Along the top of a 51 V cell stack runs a row of eight live poles, 66.2 mm apart, and this part keeps tools, wiring and a dented cover off their copper links while fitters can still reach each M6 bolt with an insulated socket about 15 mm across. It rests on M3 posts 15 mm ahead of the poles' faces, 255.9 mm either side of the row's middle and 0.85 mm above it; the live screws beneath reach 11 mm ahead. At both end poles, 231.7 mm from the middle, a sleeved bar 21.6 mm wide is slid in later and comes forward from 13 mm above the pole, and electronics begin 23 mm above the row. A cable bundle has to be tied down 76 mm left of the middle and 18 mm below the row. It stays in a warm, dry box; 2,000 are needed a year.

This is a flat barrier that must insulate even when someone leans on it. I choose 1 mm G10 laminate, cut from flat sheet. It stands 4 mm clear of the live screws, and if it is pushed onto them no harm is done.

The board is 530 mm long, to take in both posts. It reaches 24 mm below the row, but only 20 mm above it, which leaves 3 mm to the electronics. Eight slots, 20 mm long along the row and 16 mm high, are there for the socket, but a finger or a screwdriver also passes them and can reach a live bolt. Round 16 mm holes would be too tight: if every cell is 0.5 mm thin, the end poles stand 1.75 mm nearer the middle, where a 15 mm socket would have only 0.5 mm to spare and foul the board by 1.25 mm. The slots give it 2.5 mm either way along the row, and so still 0.75 mm at those poles. Once all eight bolts are tight, and before the cable bundle is tied down across it, a strip of 25 mm polyester insulating tape along the row closes the slots against fingers and stray tools; it passes below the end bars and is peeled off, from either end, when a bolt has to be reached again.

The end bars arrive after the board is fixed, so closed windows would not do. Two notches, 26 mm wide, open at the top edge and run down to 4 mm above the poles' centres. That gives each bar 2.2 mm on either side and room to slide down onto its pole; if every cell is 0.5 mm thin, the bar sits 1.75 mm nearer the middle and still clears the notch by 0.45 mm.

Two 3.2 mm holes, 9 mm apart, take a cable tie for the bundle, so no separate clip is needed.

The part in FreeCAD (millimetres):

```python
"""Upper link guard. It goes on before the stack is hoisted: the BMS passes over its edge, and the two end bars slide in under it through its notches. Origin: the row's middle, on the board's rear face, 15 mm ahead of the poles' faces; y points up and z forward."""

import FreeCAD as App
import Part
from FreeCAD import Vector

CLEAR = {2.5: 2.7, 3: 3.4, 4: 4.5, 5: 5.5, 6: 6.6, 8: 9}  # clearance hole for each thread
PCB_HOLE = 3.2
CELL_T = 64
COLUMNS = 8
SEPARATOR_T = 0.5
SWELL_SET = 1.7
LINER_T = 1
SHIM_T = 1  # each row is gauged, and takes from none to six shims for cells 0.5 thick or thin
PITCH = CELL_T + SEPARATOR_T + SWELL_SET  # of the cells, and of every link
ROW_L = COLUMNS * PITCH + SEPARATOR_T + SWELL_SET
BAY_L = ROW_L + 2 * SHIM_T
CELL_XS = [PITCH * (k - (COLUMNS - 1) / 2) for k in range(COLUMNS)]
BAY_PLAY = 1.7
FRAME_RISE = BAY_PLAY / 2  # of the frame's middle, and of the screws of rails and guards, over the cells'
PLATE_LINE = 11
RAIL_SCREWS = (BAY_L - 2 * PLATE_LINE, 72)
GUARD_L = 530
GUARD_MARGIN = 24
GUARD_SLOT = (20, 16)  # along the row and high, for a 15 mm socket with cells 0.5 thin; tape closes them once the bolts are tight
GUARD_TOP, GUARD_NOTCH = 20, 4  # from the top row to the upper guard's edge, and to the floor of its notches
GUARD_ROWS = [[0], [-PITCH / 2, PITCH / 2], [0]]  # of poles, from each guard's middle
HARNESS_X, TRUNK_X = -PITCH, -76  # where the lower tier's branch of the sense harness runs up, and where both do
GUARD_TIES = [[], [(HARNESS_X, -48), (HARNESS_X, 48)], [(TRUNK_X, -18)]]
BAR_W = 20
TIE_BRIDGE = 9
SIDES = (-1, 1)


def rounded_plate(x, y, length, width, radius):
    """A plate with rounded corners, centred on x, with its low edge at y."""
    plate = Part.makeBox(length, width, LINER_T, Vector(x - length / 2, y, 0))
    corners = [e for e in plate.Edges if e.BoundBox.ZLength > LINER_T / 2]
    return plate.makeFillet(radius, corners)


def hole(x, y, diameter):
    """A cutter for a round hole."""
    return Part.makeCylinder(diameter / 2, LINER_T, Vector(x, y, 0))


def tie_holes(x, y):
    """A pair of holes for a tie round a sense harness."""
    return [(x + s * TIE_BRIDGE / 2, y) for s in SIDES]


def link_guard(k, top=GUARD_MARGIN):
    """Epoxy board that keeps cover, tools and harness off a row of links; an insulated socket reaches each bolt through it."""
    rows, ties = GUARD_ROWS[k], GUARD_TIES[k]
    board = rounded_plate(0, -max(rows) - GUARD_MARGIN, GUARD_L, 2 * max(rows) + GUARD_MARGIN + top, 4)
    holes = [rounded_plate(x, y - GUARD_SLOT[1] / 2, *GUARD_SLOT, 3) for y in rows for x in CELL_XS]
    holes += [hole(s * RAIL_SCREWS[0] / 2, y + FRAME_RISE, CLEAR[3]) for y in [0] for s in SIDES]
    for tie in ties:
        holes += [hole(x, y, PCB_HOLE) for x, y in tie_holes(*tie)]
    return board.cut(holes)


guard = link_guard(2, GUARD_TOP)
notches = [rounded_plate(x, GUARD_NOTCH, BAR_W + 6, GUARD_MARGIN, 2) for x in (CELL_XS[0], CELL_XS[-1])]

result = guard.cut(notches)
Part.show(result)
```
